In the left mop drive of a cleaning robot, an acetal ring with ramps must turn freely clockwise, seen from above, while the pad wipes, and be held anticlockwise. Held, it lets the reversing drive lift the pad. Design the element that does this.

The ring's hub is 22.3 mm in diameter. It stands on the gear case and has a flange 4 mm above it. A fixed wall surrounds it with an inner radius of 12.45 mm and an outer one of 14.45 mm. Seen from above, with x to the robot's left and y to its rear, that wall has a slot 1.5 mm wide along x on its left side, centred at y = −1.1.

Lifting puts 45 N mm on the ring, and at least three times that should hold. Free drag should stay below 25 N mm, since the drive turns against it all the time the pad wipes. Everything is greased, and damp. Annual quantity: 200,000.

Only 4 mm of height and just over 1 mm of radius are free, too little for a ratchet with its own spring. A coil wrapped tightly round the hub fits. Turned one way it opens slightly and slips; turned the other way it winds itself tight.

The number of turns sets how different the two ways are. With 4.5 turns, or 28.3 rad, and greased friction taken at 0.08, the ratio is roughly e^(0.08 × 28.3) − 1, or 8.6. The estimate is just under 18 N mm of drag and about 150 N mm of grip, both still to be tested.

Steel on greased acetal can fall that low. With 3.25 turns of 0.8 mm wire and the same drag, the ratio would then be 4.1 and the grip 74 N mm, which lifts the pad but misses the 135 N mm that should hold. In that wire 4.5 turns would be over 4.8 mm high, too much for the space under the flange, so the wire is thinner.

Wire of 0.6 mm at 0.7 mm pitch makes the coil 3.75 mm high, so it stays below the flange. Its inside is drawn 0.2 mm smaller in radius than the hub, and the wire is coiled tighter still, to 19 mm inside when free, which gives the first grip. One end bends outward on a 1.2 mm radius into a short leg, which lies in the wall's slot and takes the torque.

Stainless 304 wire stands the damp. Hard-drawn, it also stands the bending stress of about 840 N/mm² that it takes when opened onto the hub. It is coiled and bent in one go, then turned onto the hub over a tapered arbor, by its leg and the way it slips.

The model, in CadQuery:

```python
"""Left wrap spring. Its leg lies in the case. It lets the cam slip when the mop runs forward (18 N mm), and grips it in reverse (150 N mm at a friction of 0.08)."""

import cadquery as cq

CAM_HUB_R = 11.15
WRAP_WIRE, WRAP_PITCH, WRAP_TURNS, WRAP_BEND, WRAP_LEG = 0.6, 0.7, 4.5, 1.2, 1.6
WRAP_SQUEEZE = 0.2  # it is drawn so far into the cam's hub; when free, it is coiled to 19 inside

WRAP_R, WRAP_Z = CAM_HUB_R + WRAP_WIRE / 2 - WRAP_SQUEEZE, WRAP_WIRE / 2 + 0.05

knee = WRAP_R + WRAP_BEND
leg_end = cq.Vector(knee + WRAP_LEG, -WRAP_BEND, WRAP_Z)
bend_start = cq.Vector(knee, -WRAP_BEND, WRAP_Z)

wire = [
    cq.Edge.makeLine(leg_end, bend_start),
    cq.Edge.makeTangentArc(bend_start, cq.Vector(-1, 0, 0), cq.Vector(WRAP_R, 0, WRAP_Z)),
]
for k in range(round(4 * WRAP_TURNS)):
    quarter = cq.Wire.makeHelix(
        WRAP_PITCH, WRAP_PITCH / 4, WRAP_R, cq.Vector(0, 0, WRAP_Z + k * WRAP_PITCH / 4)
    )
    wire += quarter.rotate(cq.Vector(0, 0, 0), cq.Vector(0, 0, 1), 90 * k).Edges()

spring = (
    cq.Workplane("ZY", origin=leg_end.toTuple())
    .circle(WRAP_WIRE / 2)
    .sweep(cq.Wire.assembleEdges(wire), transition="transformed")
)

result = spring
```
